Where two robot links turn against each other, a rubber band covers the gap. Rubber rubbing on paint would wear and stick, so a separate part has to run between them and keep splashes out.

- The band sits on a 78 mm seat of the first link, is 82 mm outside and 15 mm wide, and fills its seat endwise.
- The second link ends in a flat painted rim, at most 76 mm inside and at least 81.2 mm outside, 0.3 mm from the band's end.
- The part lies between band and rim, round the 78 mm seat, and must not show beyond the rim.
- Motion: up to 180°/s, back and forth, less than one turn.
- No grease, since dust would stick to it.
- Two joints of each robot have one: 2,000 a year.

Acetal slides dry on paint with little friction and doesn't swell in water, which suits a seal without grease. At 40 mm radius, 180°/s is only 0.13 m/s.

The band itself can be the spring. The ring is 0.8 mm thick in a gap of 0.3, so it pushes the rubber back by 0.5 mm. Over a 15 mm band that is 3%. With a rubber modulus of about 3 MPa it gives roughly 0.1 MPa, or some 30 N round the joint: enough to stay in contact, and little drag for the drive.

The bore is 78.3 mm, so the seat centres the ring with 0.15 mm of play. The outside is 80.8 mm. A ring level with the smaller rim, at 81.2 mm, would show 0.15 mm beyond it when pushed to one side by its play; this one stays 0.05 mm inside. A flat ring 1.25 mm wide needs no mould and is laser-cut from sheet.

The part in OpenSCAD (millimetres):

```openscad
// Sliding ring. The band presses it on the other link's rim, which shuts the gaps of base and shoulder against water.

$fn = 360;
eps = 0.01;

SLIDING_RING = 0.8;

BIG_D = 82;
band_wall = 2;
seat_d = BIG_D - 2 * band_wall;

module make_ring(outside, bore, width) {
    difference() {
        cylinder(d = outside, h = width);
        translate([0, 0, -eps])
            cylinder(d = bore, h = width + 2 * eps);
    }
}

make_ring(BIG_D - 1.2, seat_d + 0.3, SLIDING_RING);  // off centre by its play, it still stays within the smaller rim
```
